We need the joint that ties three frame tubes together in the left half of a small foam aircraft. 300 a year.

All tubes are carbon, 8 mm outside. Take as datum the point where the axes of the front member and the spar cross.
- Front member: level, runs forward and 12.0° toward the centre plane.
- Spar: level, runs out to the left and 26° back.
- Rear member: its axis starts 11.5 mm straight below the datum and runs aft, 16.1° toward the centre plane, rising 2.3°.

At launch a fitting 48 mm out along the spar pushes it forward with 90 N. Assume that no other joint helps. The frame is glued up on a flat jig plate, and foam is then steamed round it, so the joint ends up buried.

Three directions, one of them on a lower level, make a shape that is awkward to mill or mould. At 300 a year I sinter it from PA12 powder and drill the sockets in a jig, so that the glue gap is true.

Each socket is 8.1 mm wide and 20 mm deep, which gives about 500 mm² of bond to each tube. A small lead-in at the mouth helps the tube in.

The spar's arm is 13 mm across and the other two are 11 mm, because the spar brings the bending. With all 90 N on a lever of 41 mm, the arm's root sees 3.7 N m; over 183 mm³ that is 20 MPa, under half of what PA12 bears.

The hub hands the bending on to the two thinner arms, which have 92 mm³ each. About the datum it is 90 N × 43.5 mm = 3.9 N m. With both tubes held at their far ends, the front member takes about 63% of it, as it is 169 mm long against 289 mm. Its arm sees 2.5 N m, or 27 MPa. That is over half of PA12's 48 MPa: it holds, but this arm is the weak spot, not the spar's.

The arms meet in an upright round hub, 13.6 mm across, that reaches past both levels. It drops into a bored nest in the jig plate and so places the joint. Its ends are rounded by 5 mm. It ends only 0.5 mm below the rear member's arm, so a plain bore won't take it: the nest must be 10 mm deep, with a slot for that arm and its tube. It then guides the hub on 5 mm of straight flank.

The part in FreeCAD (millimetres):

```python
"""Left main tee."""

import math
import FreeCAD as App
import Part
from FreeCAD import Vector

SOCKET_D = 8.1
JOINT_D, WING_JOINT_D, JOINT_HUB_D, JOINT_HUB_ROUND = 11, 13, 13.6, 5
SOCKET_FROM = 7
SOCKET_TO = 27
NOSE_MEMBER, NOSE_MEMBER_STATION = 125, 70
MAIN_TEES_APART = 195
MAIN_TEE_STATION = 235
SPAR_SWEEP = 26
REAR_ENDS_APART, REAR_END_STATION, REAR_DROP = 35, 512, 11.5  # the drop takes the rear members under a tube that runs across the aircraft


def sin(degrees):
    return math.sin(math.radians(degrees))


def cos(degrees):
    return math.cos(math.radians(degrees))


def tan(degrees):
    return math.tan(math.radians(degrees))


def spot(x, station, z=0):
    return Vector(x, -station, z)


def rod(at, way, d, start, end):
    return Part.makeCylinder(d / 2, end - start, at + way * start, way)


CORNER = spot(NOSE_MEMBER / 2, NOSE_MEMBER_STATION)
MAIN_TEE = spot(MAIN_TEES_APART / 2, MAIN_TEE_STATION)
SPAR_WAY = spot(cos(SPAR_SWEEP), sin(SPAR_SWEEP))
FRONT_WAY = (CORNER - MAIN_TEE).normalize()
REAR_START = MAIN_TEE - Vector(0, 0, REAR_DROP)
REAR_END = spot(REAR_ENDS_APART / 2, REAR_END_STATION)
REAR_WAY = (REAR_END - REAR_START).normalize()
DRILL_POINT = SOCKET_D / 2 / tan(59)
MAIN_SOCKETS = [(Vector(0, 0, 0), FRONT_WAY, SOCKET_FROM, SOCKET_TO, JOINT_D),
                (Vector(0, 0, 0), SPAR_WAY, SOCKET_FROM, SOCKET_TO, WING_JOINT_D),
                (Vector(0, 0, -REAR_DROP), REAR_WAY, SOCKET_FROM, SOCKET_TO, JOINT_D)]


def joint(sockets):
    low, high = min(at.z - d / 2 for at, *_, d in sockets), max(at.z + d / 2 for at, *_, d in sockets)
    hub = Part.makeCylinder(JOINT_HUB_D / 2, high - low + 1, Vector(0, 0, low - 0.5))
    part = hub.makeFillet(JOINT_HUB_ROUND, [e for e in hub.Edges if isinstance(e.Curve, Part.Circle)])
    for at, way, floor, mouth, d in sockets:
        part = part.fuse(rod(at, way, d, min(floor, 1), mouth)).removeSplitter()
    for at, way, floor, mouth, _ in sockets:
        up = way.cross(Vector(0, 0, 1)).normalize().cross(way)
        bore = SOCKET_D / 2
        profile = [(floor - DRILL_POINT, 0), (mouth + 0.5, 0), (mouth + 0.5, bore + 1), (mouth - 0.5, bore), (floor, bore)]  # with a lead-in
        points = [at + way * along + up * out for along, out in profile]
        face = Part.Face(Part.makePolygon(points + points[:1]))
        part = part.cut(face.revolve(at, way, 360))
    return part.removeSplitter()


def make_right_main_tee():
    return joint(MAIN_SOCKETS)


right = make_right_main_tee()

left = right.mirror(Vector(0, 0, 0), Vector(1, 0, 0))

result = left
Part.show(result)
```
